- Hangs a 21.5-inch portrait display between two uprights of a robot.
- Datum: centre of the display's rear face. The display weighs 3.3 kg, is 292 mm wide, 495 mm high and 55 mm deep, and has four M4 threads on a 100 × 100 mm square (VESA 100).
- The uprights' outer faces stand 187 mm to either side. Each takes M5 screws 40 mm behind the datum, 50 mm above and below it.
- A flange of the goods bay comes within 6 mm behind the display, at the middle.
- The display's sockets lie 150 mm below the datum; leave them free.
- Touch glass stands 1 mm in front of the display and must not be hit when the robot brakes at 1.7 m/s².
- 200 a year.

Only 6 mm are free behind the display, so the carrier is a flat sheet there: 3 mm 5052 aluminium, laser-cut and bent to a wide U. Its web lies on the display's back, and its legs reach 53 mm rearward along the outsides of the uprights. Four 5.5 mm holes take the M5 screws from the sides, which are open until the shell is on.

The web is 140 mm high. That surrounds the 100 mm screw square and ends 80 mm above the middle of the sockets.

The 1 mm gap to the glass decides the thickness. Braking pushes the display forward with 3.3 × 1.7 = 5.6 N, which reaches the web at the two screw columns. Even with the web's ends taken as hinged, it bends by about 0.3 mm. The display's own weight twists the web and tips its top edge forward by about 0.6 mm more, so little of the gap is left there; it has to be checked at assembly.

The part in build123d (millimetres):

```python
"""Display carrier, drawn in its place in the robot: the datum lies at (0, -165, 875), the screen faces -y, and z points up."""

import math
from build123d import *

SCREEN_Z = 875
DISPLAY_BACK = -165
VESA = 100
BRACKET_T = 3
POST = 20
POST_X = 177
POST_Y = 125
CARRIER_H, CARRIER_END = 140, -112
CLEAR = {2: 2.4, 3: 3.4, 4: 4.5, 5: 5.5, 6: 6.6, 8: 9}
UP = (0, 0, 1)
BACK = (0, 1, 0)
RIGHT = (1, 0, 0)
SIDES = (-1, 1)


def tan(degrees):
    return math.tan(math.radians(degrees))


def facing(origin, way, x=None):
    """A place whose z axis points that way."""
    return Plane(origin, x_dir=x or (BACK if abs(Vector(way).X) > 0.99 else RIGHT), z_dir=way).location


def grid(at, pitch):
    return [(at[0] + i * pitch[0] / 2, at[1] + j * pitch[1] / 2) for i in SIDES for j in SIDES]


def bent(plane, t, *points):
    """The section of a sheet t thick along a middle line, with inside radii of t."""
    line = [Vector(p) for p in points]
    ways = [(b - a).normalized() for a, b in zip(line, line[1:])]
    normals = [Vector(-w.Y, w.X) for w in ways]
    mitres = [normals[0], *((m + n) / (1 + m.dot(n)) for m, n in zip(normals, normals[1:])), normals[-1]]
    with BuildSketch(plane) as section:
        with BuildLine():
            for side in SIDES:
                at, *corners, end = (p + m * side * t / 2 for p, m in zip(line, mitres))
                for corner, a, b in zip(corners, ways, ways[1:]):
                    back = t * (1.5 - side * math.copysign(0.5, a.cross(b).Z)) * tan(a.get_angle(b) / 2)
                    Line(at, corner - a * back)
                    TangentArc(corner - a * back, at := corner + b * back, tangent=a)
                Line(at, end)
            for k in (0, -1):
                Line(line[k] - mitres[k] * t / 2, line[k] + mitres[k] * t / 2)
        make_face()
    return section.sketch


def drills(holes, depth=10):
    """Tools for holes, each at a place and with a diameter."""
    return [Solid.make_cylinder(d / 2, 2 * depth, Plane(at).offset(-depth)) for at, d in holes]


VESA_SCREWS = grid((0, SCREEN_Z), (VESA, VESA))
CARRIER_SEATS = [facing((side * (POST_X + POST / 2), -POST_Y, SCREEN_Z + s * VESA / 2), (side, 0, 0), UP) for side in SIDES for s in SIDES]

leg, web = POST_X + POST / 2 + BRACKET_T / 2, DISPLAY_BACK + BRACKET_T / 2
with BuildPart() as carrier:
    extrude(bent(Plane.XY.offset(SCREEN_Z), BRACKET_T, (-leg, CARRIER_END), (-leg, web), (leg, web), (leg, CARRIER_END)), amount=CARRIER_H / 2, both=True)
    add(drills([(facing((x, web, z), BACK), CLEAR[4]) for x, z in VESA_SCREWS] + [(at, CLEAR[5]) for at in CARRIER_SEATS]), mode=Mode.SUBTRACT)

result = carrier.part
```
